Two taper roller bearings 30210 sit side by side on a 50 mm pin in the eye of a robot's link. Their outer rings rest on fixed shoulders. An M16 screw of class 12.9 squeezes the inner rings toward each other with up to 130 kN, and something must keep them the right distance apart, or the rollers jam.

Measured from the eye's middle plane, the inner rings' facing ends lie at ±5.75 mm nominally; bearing widths vary, so each pair needs its own setting. Those ends are just under 60 mm across, and the cages begin outside that. The bearings are greased through the gap round this part. Number needed: 600 a year.

The part is a stop that fixes the bearings' preload, so its length matters and little else. A plain ring does it, turned from C45 tube and 11.5 mm long as a nominal size. It is then faced to suit each pair: shorter gives more preload, longer gives less.

The outside is 58 mm, so the ring stays within the ends of the inner rings and clear of the cages. The bore is 50.2 mm and slides over the pin, leaving the faces free to bed on the bearings. With 0.4 mm chamfers outside and in the bore, each face has about 530 mm², and 130 kN presses it with 245 MPa. C45 takes that without yielding, so the setting stays when the screw is tightened fully.

The part in build123d (millimetres):

```python
"""Cone spacer."""

import math
from build123d import *

LEAD_IN = 0.8


def bends(corners, inset=0):
    """For corners (x, y, radius), moved in by inset: where each corner's arc starts, its middle and its end."""
    points = [Vector(c[0], c[1]) for c in corners]
    hand = math.copysign(1, sum(a.cross(b).Z for a, b in zip(points, points[1:] + points[:1])))
    rows = []
    for k, (point, corner) in enumerate(zip(points, corners)):
        a, b = (point - points[k - 1]).normalized(), (points[(k + 1) % len(points)] - point).normalized()
        turn = math.atan2(a.cross(b).Z, a.dot(b))
        point += Vector(0, 0, hand).cross(a + b) * (inset / (1 + a.dot(b)))
        radius = max(corner[2] - inset * math.copysign(1, turn * hand), 0.4) if len(corner) > 2 and corner[2] else 0
        rows.append((point, a, b, abs(turn), radius * math.tan(abs(turn) / 2)))
    room = [min(1, 0.99 * (p[0] - q[0]).length / max(p[4] + q[4], 1e-9)) for p, q in zip(rows, rows[1:] + rows[:1])]
    arcs = []
    for k, (point, a, b, turn, reach) in enumerate(rows):
        reach *= min(room[k - 1], room[k])
        arcs.append((point - a * reach, point + (b - a).normalized() * reach * math.tan(turn / 4) if reach else None, point + b * reach))
    return arcs


def outline(corners, inset=0):
    """The face inside a polygon with rounded corners."""
    arcs, sides = bends(corners, inset), []
    for (start, middle, end), following in zip(arcs, arcs[1:] + arcs[:1]):
        if middle is not None:
            sides.append(Edge.make_three_point_arc(start, middle, end))
        sides.append(Edge.make_line(end, following[0]))
    face = Face(Wire(sides))
    return face if face.normal_at().Z > 0 else outline(corners[::-1], inset)


def stairs(start, steps):
    ends = [start] + [z for _, z in steps]
    return [(d / 2, z) for k, (d, _) in enumerate(steps) for z in ends[k:k + 2]]


def stepped(start, outside, inside=None, lead=LEAD_IN):
    """The profile of a turned piece from steps (diameter, end), with a lead-in on every outer corner."""
    return broken(stairs(start, outside) + stairs(start, inside or [(0, outside[-1][1])])[::-1], lead)


def broken(corners, lead=LEAD_IN):
    """A profile with its square outer corners chamfered."""
    points, profile = [Vector(*c) for c in corners], []
    for k, point in enumerate(points):
        a, b = point - points[k - 1], points[(k + 1) % len(points)] - point
        size = min(lead, a.length / 2.5, b.length / 2.5)
        square = point.X > 0 and a.normalized().cross(b.normalized()).Z > 0.999
        profile += [point - a.normalized() * size, point + b.normalized() * size] if square else [point]
    return [(round(p.X, 3), round(p.Y, 3)) for p in profile]


ROD_PIN_D = 50
ROD_SHOULDER = 4
ROD_BEARING = (50, 90, 21.75, 20, 17)  # 30210: bore, outside, width, inner ring, outer ring
CONE_GAP = ROD_SHOULDER + ROD_BEARING[2] - ROD_BEARING[3]
CONE_SPACER = stepped(-CONE_GAP, [(58, CONE_GAP)], [(ROD_PIN_D + 0.2, CONE_GAP)], 0.4)
profile = CONE_SPACER

with BuildPart() as part:
    with BuildSketch(Plane.XZ):
        add(outline(profile))
    revolve(axis=Axis.Z)

result = part.part
```
